The owner starts a robot vacuum with two push buttons on its top; 120,000 of this part are needed a year. It passes the finger's push down to a switch on the circuit board. Heights are from the top of the unpressed switch, in mm.

- Switch: 0.3 travel, 1.6 N.
- Inner shell: a guide hole from 5.4 up to 11.9, 4.25 across at the bottom and 4.4 at the top. Above it, a round recess 18 across.
- Top cover: underside at 14.9, upper face at 18.4, with a hole 14.5 across. It is fitted last.
- The button must not fall out when the robot is turned over, must not hold the switch down, and must not overload it under a hard push.
- It should be easy to find by touch.

The cover goes on last, so it can keep the button in: a flange 17 mm across sits in the recess, too wide for the 14.5 mm hole. The flange lies between heights 12.6 and 14.5. Above it 0.4 mm is free, so the cover never presses the button onto the switch. Below it are 0.7 mm: the switch's 0.3 mm of travel and 0.4 mm for tolerances. A hard push therefore bears on the switch first, and the shell takes over only once switch and board have given by 0.4 mm. Whether the switch stands that needs a test.

The head is 14 mm across and stands 0.3 mm above the cover, enough to feel. A slim stem, 3.6 mm at the tip and 4 mm at the root, runs down through the guide hole to the switch and keeps the head from tilting.

I mould it in PC, with the head hollowed round the stem. That leaves a 1.5 mm wall and a 2.3 mm top. A round stem would meet this top with a solid root 4 mm thick, where about half the top's thickness, 1.2 mm, is the usual limit, and the visible face would sink over it. So the stem is a cross of two ribs within the same 3.6 and 4 mm. They are 0.85 mm thick at the root, which makes 1.2 mm from corner to corner where they cross, and 0.55 mm at the tip. The tip still has a section of 3.7 mm²: a push of 100 N loads it with 27 MPa, under half of the 60 MPa or so at which PC yields. Everything draws along the stem.

The model, in CadQuery:

```python
"""Button. Its stem stands on the switch, at z = 0."""

import cadquery as cq

DECK = 80
TOP = 83.5
WALL = 3.5
CEILING = DECK - WALL
BUTTON_D = 14
BUTTON_TRAVEL = 0.3
BUTTON_PLAY = 0.4  # a button stands on its switch, with this much to spare at each end of its travel
STEM_RIBS = (0.55, 0.85)  # thickness of the stem's two crossed ribs at tip and root; thicker ones would let the visible face sink
BOARD_Z = 58.5
BOARD_T = 1.6
BOARD_TOP, TACT_H = BOARD_Z + BOARD_T, 5

top, flange, r = TOP - BOARD_TOP - TACT_H, DECK - BUTTON_PLAY - BOARD_TOP - TACT_H, BUTTON_D / 2
rest = CEILING + 0.5 + BUTTON_TRAVEL + BUTTON_PLAY - BOARD_TOP - TACT_H
tip, root = (t / 2 for t in STEM_RIBS)
groove = (
    cq.Workplane("XY")
    .moveTo(tip, tip)
    .rect(3 - tip, 3 - tip, centered=False)
    .workplane(offset=top - 2)
    .moveTo(root, root)
    .rect(3 - root, 3 - root, centered=False)
    .loft(ruled=True)
)
button = (
    cq.Workplane("XZ")
    .polyline([(0, 0), (1.8, 0), (2, top - 2), (r - 1.6, top - 2), (r - 1.5, rest), (r + 1.5, rest), (r + 1.5, flange), (r, flange), (r - 0.05, top + 0.3), (0, top + 0.3)])
    .close()
    .revolve(360, (0, 0), (0, 1))
    .faces(">Z")
    .edges()
    .fillet(0.6)
)
for k in range(4):
    button = button.cut(groove.rotate((0, 0, 0), (0, 0, 1), 90 * k))  # leaves the stem as a cross

result = button
```
